This piece ties a drone's folding front left arm to the fuselage. Datum: middle of the upright hinge pin, 4 × 20 mm; x outboard, y aft, z up. The pin goes in from below; its grooved middle grips the arm's barrel, bored 3.98 mm, and its ends turn in this piece. It is clamped between seats at z = −9 and 11.4 by 2.5 mm screws at (−14.2, −16) and (−7, 6.5); round each, a 5 mm pilot enters 1.3 mm from both seats. The arm's barrel is 10 mm across and 13.75 high, with a 12 mm cam below z = 0.4. It folds 108° aft. In flight the arm's flat rests 5.1 mm square off the pin's axis, on its outboard and forward side, parallel to the plunger; folded, its heel rests at x = 0.1, y 1 to 9.4. The plunger (head 6.6 × 6 × 1.4, stem 3.2) works at z = −3.9, from 52° forward of inboard. Its spring is 5.8 across, 8 long, 48 N at most. The fuselage opening ends at y = 5.3 below z = 1.2, and at 9.7 above. Landing: 4 N m of bending. 3,000 a year.

The landing moment sets the fork. Two 3 mm lugs stand 14 mm apart, so their middles are 17 mm apart and each takes 4/0.017 = 235 N, about 20 MPa on the pin. Glass-filled nylon carries that and moulds the whole shape in one piece.

The lugs are bored 4.05 mm, reamed in line after moulding, so the pin turns freely without tilting much. They are sized for a plain pin: a grooved middle is about 4.2 mm across and has to pass the lower lug, whose bore it would score by some 0.08 mm a side. The arm's designer is therefore asked to replace the grooved pin with a plain ground one, ISO 2338, 4 m6 × 20 mm, in stainless steel. At 4.004 to 4.012 mm it has about 0.04 mm of play in the lugs, and is pressed into the barrel's 3.98 mm bore, which stays as it is, with 0.024 to 0.032 mm of interference. The upper lug must be backed meanwhile, because the pin pushes the barrel against it. Two 7.4 mm bosses take the clamp screws, with tapered sockets for the pilots, so form and not friction locates the root.

The plunger's housing runs from the front boss to the fork. Its pocket is 6.8 × 6.2 mm with a 3.4 mm guide for the stem, and opens toward the barrel, so one slide can core fork and pocket together. The housing's outer side is the flight stop. The folded stop is a cheek that starts at z = 1.4, where the fuselage opening gets wider and the cam no longer needs the room.

The model, in CadQuery:

```python
"""Front left root. Two bosses, the plunger's housing between them, and a fork whose lugs stand in the wall.
Drawn in the fuselage's frame, where the middle of the hinge pin lies at (41.5, -41.5, 1.6); the axes point as in the brief."""

import math
import cadquery as cq

DECK = 13
ROOT_BOSS = 7.4
FRONT_ROOT_SCREWS = ((27.3, -57.5), (34.5, -35))
FRONT_ROOT_FOOT = -7.4
SEAT_PILOT = 5
SEAT_PILOT_H = 1.3
SEAT_PLAY = 0.1
SEAT_TAPER = 3
HINGE_AT = (41.5, -41.5, 1.6)  # the middle of the left pin, in the fuselage's frame
DETENT_WAY = 52
HINGE_PIN = (4, 20)  # a plain ISO 2338 pin, m6: pressed into the arm's barrel, while its ends run in the lugs
PIN_PLAY = 0.05
PIN_LEAD_IN = 0.3
KNUCKLE_R = 5
LUG_GAP = 14
FRONT_LUG = 3
HINGE_PLAY = 0.3
HINGE_DRAFT = 0.6
CAM_R = 6
NOSE_R = 1.5
NOSE_AT = 6.7
CAM_LIFT = CAM_R + NOSE_R - NOSE_AT
PLUNGER_HEAD, PLUNGER_STEM, PLUNGER_PLAY = (6.6, 6, 1.4), (3.2, 9), 0.2  # the head is wider than its pocket is high, so the nose goes in upright only
DETENT_SPRING = (1, 5.8, 8, 9.3)  # wire, outside, fitted and free length
SPRING_SEAT = NOSE_AT + PLUNGER_HEAD[2] + DETENT_SPRING[2]
POCKET_ROOF = PLUNGER_HEAD[1] + PLUNGER_PLAY - LUG_GAP / 2
DETENT_Z, HOUSING_TOP = (POCKET_ROOF - LUG_GAP / 2) / 2, POCKET_ROOF + 1.2
FLY_STOP, HOUSING_SIDE = -5.1, 4.8  # the sides of the plunger's housing; the knuckle lies on the first in flight
HEEL_X = 41.6
HEEL_REACH = 9.4
ROOT_PARTING = -LUG_GAP / 2  # over the pin's middle: a root is widest here
CHEEK_FOOT = 3  # a front root's cheek, which takes the heel, stands in the wall from this height up


def slope(degrees):
    return math.tan(math.radians(degrees))


def polar(radius, degrees):
    return radius * math.cos(math.radians(degrees)), radius * math.sin(math.radians(degrees))


def pin(d, start, end, at=(0, 0), draft=HINGE_DRAFT, plane=cq.Plane.named("XY")):
    """A round post or core pin along the plane's normal: d across at start, narrowing by its draft towards end."""
    length = abs(end - start)
    base, way = plane.toWorldCoords((*at, start)), plane.zDir * (1 if end > start else -1)
    return cq.Solid.makeCone(d / 2, d / 2 - length * slope(draft), length, base, way)


def rounded_loop(points, inset=0.0):
    """A closed wire through anticlockwise corners (u, v, radius), moved inward by inset."""
    spots, arcs = [cq.Vector(u, v, 0) for u, v, _ in points], []
    for k, corner in enumerate(spots):
        back, on = (spots[k - 1] - corner).normalized(), (spots[(k + 1) % len(spots)] - corner).normalized()
        half, inward = back.getAngle(on) / 2, (back + on).normalized()
        move = inset if on.cross(back).z > 0 else -inset
        corner, radius = corner + inward * (move / math.sin(half)), max(points[k][2] - move, 0.15)
        arcs.append((
            corner + back * (radius / math.tan(half)),
            corner + inward * (radius / math.sin(half) - radius),
            corner + on * (radius / math.tan(half)),
        ))
    edges = []
    for k, arc in enumerate(arcs):
        edges += [cq.Edge.makeThreePointArc(*arc), cq.Edge.makeLine(arc[2], arcs[(k + 1) % len(arcs)][0])]
    return cq.Wire.assembleEdges(edges)


def oblong(u, v, radius):
    return [(u[1], v[0], radius), (u[1], v[1], radius), (u[0], v[1], radius), (u[0], v[0], radius)]


def drafted(points, start, end, draft=HINGE_DRAFT, plane=cq.Plane.named("XY")):
    """A rounded outline drawn along the plane's normal from start to end, narrowing by its draft."""
    first = rounded_loop(points).moved(plane.location * cq.Location((0, 0, start)))
    if not draft:
        return cq.Solid.extrudeLinear(first, [], plane.zDir * (end - start))
    last = rounded_loop(points, abs(end - start) * slope(draft)).moved(plane.location * cq.Location((0, 0, end)))
    return cq.Solid.makeLoft([first, last], True)


def turned(points, plane):
    """Revolved about the plane's normal, from (radius, z) points."""
    return cq.Workplane("XZ").polyline(points).close().revolve(360, (0, 0, 0), (0, 1, 0)).val().moved(plane.location)


def hinge_plane():
    """In the fuselage's frame: in the middle of the left arm's hinge pin, with z along it; the plunger comes from -x."""
    return cq.Plane(HINGE_AT, (*polar(1, DETENT_WAY), 0), (0, 0, 1))


def seat_socket(at, seat, way):
    """The pilot's room in a root: deeper than it, with a lead-in."""
    r, deep = (SEAT_PILOT + SEAT_PLAY) / 2, SEAT_PILOT_H + 0.2
    return turned(
        [(0, 0), (r + 0.15, 0), (r - 0.15 * slope(SEAT_TAPER), 0.15), (r - deep * slope(SEAT_TAPER), deep), (0, deep)],
        cq.Plane((*at, seat), (1, 0, 0), (0, 0, way)),
    )


def both_ways(outline, level, ends, plane):
    """An outline that narrows by its draft from a mould's parting to both ends."""
    return cq.Workplane().newObject([drafted(outline, level, end, plane=plane) for end in ends])


def in_hinge(at):
    """A place in the fuselage's plan, in the hinge's frame."""
    return hinge_plane().toLocalCoords(cq.Vector(*at, 0)).toTuple()[:2]


def hinge_slot(outline, heights):
    """In a hinge's frame: a room of that plan, whose floor and roof open towards +x for the mould's slide."""
    (low, high), run = heights, 60
    wedge = [(-KNUCKLE_R + u, z + way * u * slope(HINGE_DRAFT)) for u, z, way in ((run, low, -1), (run, high, 1), (-run, high, 1), (-run, low, -1))]
    return (
        cq.Workplane("XZ").polyline(wedge).close().extrude(run, both=True)
        .intersect(drafted(outline, low - 2, high + 2, 0))
        .solids().val()
    )


def knuckle_room(radius, corner, heights=(-LUG_GAP / 2, LUG_GAP / 2)):
    """Between a root's lugs: it clears the cam ahead of the plunger, and that radius towards the aft screw."""
    mouth, side = -CAM_R - HINGE_PLAY, FLY_STOP - 3
    return hinge_slot([(30, side, 0.5), (30, radius + 30 * slope(HINGE_DRAFT), 0.5), (mouth, radius - 0.05, corner), (mouth, side, 0.5)], heights)


def plunger_pocket():
    """In a hinge's frame: for the plunger's head and the spring, with a hole behind that guides the stem."""
    half, plane = (PLUNGER_HEAD[0] + PLUNGER_PLAY) / 2, cq.Plane.named("YZ")
    outline = oblong((-half, half), (-LUG_GAP / 2, POCKET_ROOF), 0.4)
    pocket = drafted(outline, -KNUCKLE_R, -SPRING_SEAT, plane=plane)
    mouth = drafted(outline, -KNUCKLE_R, 0, 0, plane=plane)
    stem = pin(PLUNGER_STEM[0] + PLUNGER_PLAY, -SPRING_SEAT, -NOSE_AT - PLUNGER_HEAD[2] - PLUNGER_STEM[1] - CAM_LIFT - 0.4, (0, DETENT_Z), plane=plane)
    return [pocket, mouth, stem]


def pin_bore(d, mouth):
    """For the hinge's pin, which comes from underneath and finds a lead-in so far below its middle."""
    r, wide = d / 2, d / 2 + PIN_LEAD_IN
    return turned([(0, -LUG_GAP), (wide, -LUG_GAP), (wide, -mouth), (r, PIN_LEAD_IN - mouth), (r, LUG_GAP), (0, LUG_GAP)], hinge_plane())


def front_root_rooms():
    """In the hinge's frame: the cam turns in the lower half only, which leaves room for the cheek above it."""
    step = CHEEK_FOOT - HINGE_AT[2]
    return [knuckle_room(CAM_R + HINGE_PLAY, CAM_R + 0.2, (-LUG_GAP / 2, step)), knuckle_room(KNUCKLE_R + HINGE_PLAY, KNUCKLE_R + 0.2)]


def plunger_housing(foot):
    """Runs from the lugs back to the root's front screw."""
    (x, y), back = in_hinge(FRONT_ROOT_SCREWS[0]), -SPRING_SEAT - 0.8
    tail = [(x, y + 2, 0.3), (x, y - 2.5, 0.3), (back, FLY_STOP, 1)]
    return both_ways([(-KNUCKLE_R, FLY_STOP, 0.3), (-KNUCKLE_R, HOUSING_SIDE, 0.3), (back, HOUSING_SIDE, 1), *tail], ROOT_PARTING, (foot - HINGE_AT[2], HOUSING_TOP), hinge_plane())


def root_bosses(ends):
    return cq.Workplane().newObject([pin(ROOT_BOSS, HINGE_AT[2] + ROOT_PARTING, end, at) for at in FRONT_ROOT_SCREWS for end in ends])


hinge, (pin_x, pin_y, pin_z), (x, y), r = hinge_plane(), HINGE_AT, FRONT_ROOT_SCREWS[1], KNUCKLE_R - 0.05
floor, high, back = ROOT_PARTING, LUG_GAP / 2 + FRONT_LUG, -CAM_R - 2.4
lug = [(back, -r, 1), (r, -r, r - 0.1), (r, r * slope(45 - DETENT_WAY / 2), r - 0.1)]
web = [(*in_hinge(at), radius) for at, radius in (((x + 3.5, pin_y + r), 0.8), ((x + 3.3, y + 0.4), 0.3), ((x - 3, y - 0.2), 0.5), ((x - 3.7, pin_y + 0.5), 3))]

root = (
    cq.Workplane()
    .union(both_ways([*lug, *web, (back, 4, 3)], floor, (FRONT_ROOT_FOOT - pin_z, high), hinge))
    .union(drafted([*lug, (*in_hinge((pin_x - 2.2, pin_y + r)), 1), (back, HOUSING_SIDE - 0.3, 1)], floor, -high, plane=hinge))
    .union(plunger_housing(FRONT_ROOT_FOOT))
    .union(root_bosses((FRONT_ROOT_FOOT, DECK)))
    .union(drafted(oblong((x, HEEL_X), (pin_y + 2, pin_y + HEEL_REACH), 0.5), CHEEK_FOOT, pin_z + high))
)
for solid in (*front_root_rooms(), *plunger_pocket()):
    root = root.cut(solid.moved(hinge.location))
for seat, way in ((DECK, -1), (FRONT_ROOT_FOOT, 1)):
    for at in FRONT_ROOT_SCREWS:
        root = root.cut(pin(2.95, seat, (DECK + FRONT_ROOT_FOOT) / 2, at, 0.55)).cut(seat_socket(at, seat, way))
root = root.cut(pin_bore(HINGE_PIN[0] + PIN_PLAY, high))

result = root
```
